A conveyor roller turns on two hubs that stand still. This axle passes through both, carries the load to the side rails, and slides lengthwise so the roller can be fitted. Positions are from the roller's middle.

- Hubs: bores 6.6 mm, inner mouths opened to 7.4 mm; inner faces at ±187.3 mm, noses at ±201.6 mm. They thread on over the tips.
- Rails: inner faces at ±203.2 mm, 3.2 mm thick, round holes from 6.75 mm.
- Both tips reach at least 10 mm past the rails' inner faces at rest. The near tip can be pushed flush with its hub.
- A coil spring, 7.0 mm inside and 8.6 mm outside, sits against the far hub and is 28 mm long at rest. It drives the axle toward the near end, where it must stop; 15 N when pushed.
- Beside each hub's inner face turns a plate with a 14 mm hole; do not touch it.
- Load 125 N per end, entering at ±191.3 mm.
- 100,000 yearly.

Drawn 6.35 mm mild steel rod enters the smallest rail hole and slides in the hubs with 0.25 mm of play, so the diameter needs no machining. At 428.6 mm long, each tip reaches 11.1 mm past its rail's inner face. Both ends have 0.5 mm chamfers to find the holes.

The stop and the spring seat must be larger than the hub bore. Collars or pins would be extra pieces, so a press pinches two pairs of ears out of the rod, each 4 mm long and 1.8 mm thick. At 9 mm across they overlap the 7.4 mm bore mouth and the 8.6 mm spring, yet stay well inside the 14 mm hole of the turning plate. One pair ends at the near hub's face. The other stands 28 mm from the far hub.

The pinch leaves a core 3.7 mm wide. With 125 N acting 13.5 mm from the ball row, bending there is about 78 MPa, a third of yield. The rod is blackened against rust.

The part in CadQuery (millimetres):

```python
"""Axle. Two pairs of ears are pinched out of the rod: one stops on the near hub, one seats the spring."""

import cadquery as cq

INCH = 25.4
BETWEEN_FRAMES = 16 * INCH
RAIL_GAP = 1.6  # hub nose to side rail
OVER_HUBS = BETWEEN_FRAMES - 2 * RAIL_GAP
HUB_L = 14.3
AXLE_D, AXLE_L, AXLE_CHAMFER = 0.25 * INCH, 16.875 * INCH, 0.5
EAR_SPAN, EAR_L, EAR_T, PINCH_SPAN = 9, 4, 1.8, 3.7
SPRING_FITTED = 28
HUB_AT = OVER_HUBS / 2 - HUB_L
SPRING_AT = HUB_AT - SPRING_FITTED


def make_rod():
    return cq.Workplane().cylinder(AXLE_L, AXLE_D / 2).edges("%CIRCLE").chamfer(AXLE_CHAMFER)


axle = make_rod()
for z in (HUB_AT - EAR_L / 2, EAR_L / 2 - SPRING_AT):
    level = cq.Workplane(origin=(0, 0, z))
    pinch = level.rarray(PINCH_SPAN + AXLE_D, 1, 2, 1).box(AXLE_D, AXLE_D, EAR_L)
    ears = level.box(EAR_SPAN, EAR_T, EAR_L)
    axle = axle.cut(pinch).union(ears)

result = axle
```
